- This wall closes the upper body of a tow robot at one end, holds the end of the deck and frames a camera. Front and rear use the same piece: 300 a year.
- Measure from its outer face, lower edge and mid-width, in mm.
- The deck lies on it at 63 up. Four M5 deck screws come from above, 14 in from the outer face, at 95 and 265 on each side.
- The side walls of the body end at 283 on each side. A floor plate meets it at the lower edge.
- The camera is 124 wide, 29 high and 26 deep. It stands against the inner face with its middle 41 up. Its lenses span 107 × 14.
- The camera goes in from above, after the body is welded and before the deck is on.
- Indoor use, with bumps from carts.

The deck needs a ledge with threads and the camera needs a window, so one folded angle does both. I cut it from 2 mm 5052 sheet, which folds to an inside radius of 2 mm and welds to the rest of the body.

The top turns in by 24 mm under the deck. Clinch nuts sit in four 6.4 mm holes there, because 2 mm of aluminium is too thin for an M5 thread.

That flange would block the camera, which is 26 mm deep and has to come down right behind the wall. So I cut the flange away over 132 mm, 4 mm more than the camera on each side. The cut runs on into the wall, down to 58.5 mm, still 3 mm above the camera.

The window is a slot of 121 × 23 mm. It clears the lenses, yet covers the camera's rim by 1.5 mm at the ends and 3 mm above and below.

The model, in FreeCAD:

```python
"""Band end, drawn where it sits in the robot: the outer face is at x = -417.5 and faces -x, the lower edge is at z = 213, and mid-width is at y = 0."""

import math
import FreeCAD as App
import Part
from FreeCAD import Vector

CLINCH = {4: (7.9, 2, 5.4), 5: (8.7, 2, 6.4), 6: (11, 4, 8.7)}  # body, height, shank
BASE_X = 417.5
SEAM_Y = 283
SKIN = 2
BAND_Z = 213
DECK_Z = 276
DECK_T = 4
DECK_TOP = DECK_Z + DECK_T
BAND_FLANGE, DECK_SCREW_IN, DECK_SCREW_Y = 24, 14, (95, 265)
CAMERA_W = 124
CAMERA_H = 29
CAMERA_Z = 254
SIDES = (-1, 1)


def folded_section():
    """The section of the bent sheet at its -y end. The inside radius is SKIN."""
    outer, inner = 2 * SKIN, SKIN
    x, z = outer - BASE_X, DECK_Z - outer  # centre of the bend
    c = math.sqrt(0.5)

    def p(u, v):
        return Vector(u, -SEAM_Y, v)

    edges = [
        Part.LineSegment(p(BAND_FLANGE - BASE_X, DECK_Z), p(x, DECK_Z)),
        Part.Arc(p(x, DECK_Z), p(x - outer * c, z + outer * c), p(-BASE_X, z)),
        Part.LineSegment(p(-BASE_X, z), p(-BASE_X, BAND_Z)),
        Part.LineSegment(p(-BASE_X, BAND_Z), p(SKIN - BASE_X, BAND_Z)),
        Part.LineSegment(p(SKIN - BASE_X, BAND_Z), p(SKIN - BASE_X, z)),
        Part.Arc(p(SKIN - BASE_X, z), p(x - inner * c, z + inner * c), p(x, DECK_Z - SKIN)),
        Part.LineSegment(p(x, DECK_Z - SKIN), p(BAND_FLANGE - BASE_X, DECK_Z - SKIN)),
        Part.LineSegment(p(BAND_FLANGE - BASE_X, DECK_Z - SKIN), p(BAND_FLANGE - BASE_X, DECK_Z)),
    ]
    return Part.Face(Part.Wire([e.toShape() for e in edges]))


def camera_slot():
    """The slot for the camera, through the skin."""
    r = (CAMERA_H - 6) / 2
    y = (CAMERA_W - 3) / 2 - r

    def p(u, v):
        return Vector(-BASE_X, u, CAMERA_Z + v)

    edges = [
        Part.LineSegment(p(-y, -r), p(y, -r)),
        Part.Arc(p(y, -r), p(y + r, 0), p(y, r)),
        Part.LineSegment(p(y, r), p(-y, r)),
        Part.Arc(p(-y, r), p(-y - r, 0), p(-y, -r)),
    ]
    return Part.Face(Part.Wire([e.toShape() for e in edges])).extrude(Vector(SKIN, 0, 0))


def make_band_end():
    wall = folded_section().extrude(Vector(0, 2 * SEAM_Y, 0))

    notch_z = DECK_Z - 2 * SKIN - 0.5
    notch = Part.makeBox(
        BAND_FLANGE + 2, CAMERA_W + 8, DECK_TOP - notch_z,
        Vector(-BASE_X - 1, -CAMERA_W / 2 - 4, notch_z),
    )
    wall = wall.cut(notch)  # the camera is lowered in here

    wall = wall.cut(camera_slot())

    for s in SIDES:
        for y in DECK_SCREW_Y:
            wall = wall.cut(Part.makeCylinder(
                CLINCH[5][2] / 2, DECK_T + SKIN,
                Vector(DECK_SCREW_IN - BASE_X, s * y, DECK_TOP), Vector(0, 0, -1),
            ))
    return wall.removeSplitter()


result = make_band_end()
Part.show(result)
```
